In a robot's folding arm, one link joins shoulder and elbow. It has two parallel side plates, and this is the one that the servos turn. All sizes in mm, from the elbow axis, x towards the shoulder.

- Servo horns at (0,0) and (165,0). Each has a 9.6 centring boss, 1.5 high, and four M3 holes on a 26.5 circle, one of them on the x axis. Its arms reach 17 out.
- Torque at either horn: up to 3.9 N m.
- The other side plate is joined by M3 spacers at (32,-15), (82.5,-10.5) and (118,-15).
- With the arm stowed, the claw's hub, a disc of 20 radius, comes to rest in this plate's own plane, centred on (100.7,29.6).
- Also when stowed, a deck lies 20.3 below the elbow axis and 23.5 below the shoulder axis.

Dry indoor use. 200 are needed a year, and low weight helps, since the shoulder servo lifts it.

A straight bar as deep as the horns would run into the claw's hub, whose lower edge comes down to y = 9.6. So the plate has two round hubs of 20 radius, and its upper edge dips at 15° from each to a saddle in the middle. That leaves about 5 mm to the stowed claw. The lower edge is straight at y = -20 and just clears the deck.

Two windows turn the middle into a truss, with a 5 mm rail above, a 5 mm chord below and a 10 mm post between. Near the post, rail and chord are about 15 apart. The full 3.9 N m then puts 260 N in each, or 17 MPa of direct stress on 3 x 5 mm, even if the other plate carries nothing.

I laser-cut it from 3 mm 5052-H32, tumble it and anodise it. The 9.8 hub holes centre on the horns' bosses. The four screws carry the torque, at 3.9 / (4 × 0.01325) = 74 N each.

CAD program (CadQuery, mm):

```python
"""Link drive plate."""

from math import acos, cos, degrees, radians, sin, tan
import cadquery as cq

SHEET = 3
M3_CLEAR = 3.4
SLOT_PLAY = 0.2
EDGE_R = 1
HORN_HUB_D = 9.6
HUB_R, HUB_CIRCLE, HUB_HOLE_D = 20, 26.5, HORN_HUB_D + SLOT_PLAY
LINK_L = 165
LINK_LEAN, LINK_SADDLE_R, LINK_RAIL, LINK_CHORD, LINK_POST, LINK_BOSS_R = 15, 30, 5, 5, 10, 5
LINK_STANDOFFS = [(32, -15), (LINK_L / 2, -10.5), (118, -15)]


def polar(radius, angle):
    return radius * cos(radians(angle)), radius * sin(radians(angle))


def link_blank():
    """The link's truss: two hubs, a straight chord, and a rail that dips to clear the stowed claw's hub."""
    middle, slope = LINK_L / 2, tan(radians(LINK_LEAN))
    touch_x, touch_y = polar(HUB_R, 90 - LINK_LEAN)
    saddle = touch_y - (middle - touch_x) * slope
    under = saddle - LINK_RAIL / cos(radians(LINK_LEAN))
    chord, post = LINK_CHORD - HUB_R, LINK_POST / 2
    # where the chord and the rail's underside meet the hub circle
    low_x, low_y = polar(HUB_R, degrees(acos((HUB_R - LINK_CHORD) / HUB_R)) - 90)
    high_x, high_y = polar(HUB_R, 90 - LINK_LEAN - degrees(acos((HUB_R - LINK_RAIL) / HUB_R)))

    blank = (
        cq.Workplane("XY")
        .moveTo(0, -HUB_R)
        .lineTo(LINK_L, -HUB_R)
        .threePointArc((LINK_L + HUB_R, 0), (LINK_L - touch_x, touch_y))
        .lineTo(middle, saddle)
        .lineTo(touch_x, touch_y)
        .threePointArc((-HUB_R, 0), (0, -HUB_R))
        .close()
        .extrude(SHEET)
        .edges("|Z")
        .edges(cq.selectors.NearestToPointSelector((middle, saddle, SHEET / 2)))
        .fillet(LINK_SADDLE_R)
    )
    for end, way, (boss_x, boss_y) in ((0, 1, LINK_STANDOFFS[0]), (LINK_L, -1, LINK_STANDOFFS[2])):
        window = (
            cq.Workplane("XY")
            .moveTo(end + way * low_x, low_y)
            .threePointArc((end + way * HUB_R, 0), (end + way * high_x, high_y))
            .lineTo(middle - way * post, under + post * slope)
            .lineTo(middle - way * post, chord)
            .lineTo(boss_x + way * LINK_BOSS_R, boss_y)
            .threePointArc((boss_x, boss_y + LINK_BOSS_R), (boss_x - way * LINK_BOSS_R, boss_y))
            .close()
            .extrude(SHEET)
            .edges("|Z")
            .fillet(EDGE_R)
        )
        blank = blank.cut(window)
    standoffs = cq.Workplane("XY").pushPoints(LINK_STANDOFFS).circle(M3_CLEAR / 2).extrude(SHEET)
    return blank.cut(standoffs)


def horn_seat(screws):
    return (
        cq.Workplane("XY")
        .circle(HUB_HOLE_D / 2)
        .polarArray(HUB_CIRCLE / 2, 0, 360, screws)
        .circle(M3_CLEAR / 2)
        .extrude(SHEET)
    )


plate = link_blank().cut(horn_seat(4)).cut(horn_seat(4).translate((LINK_L, 0, 0)))

result = plate
```
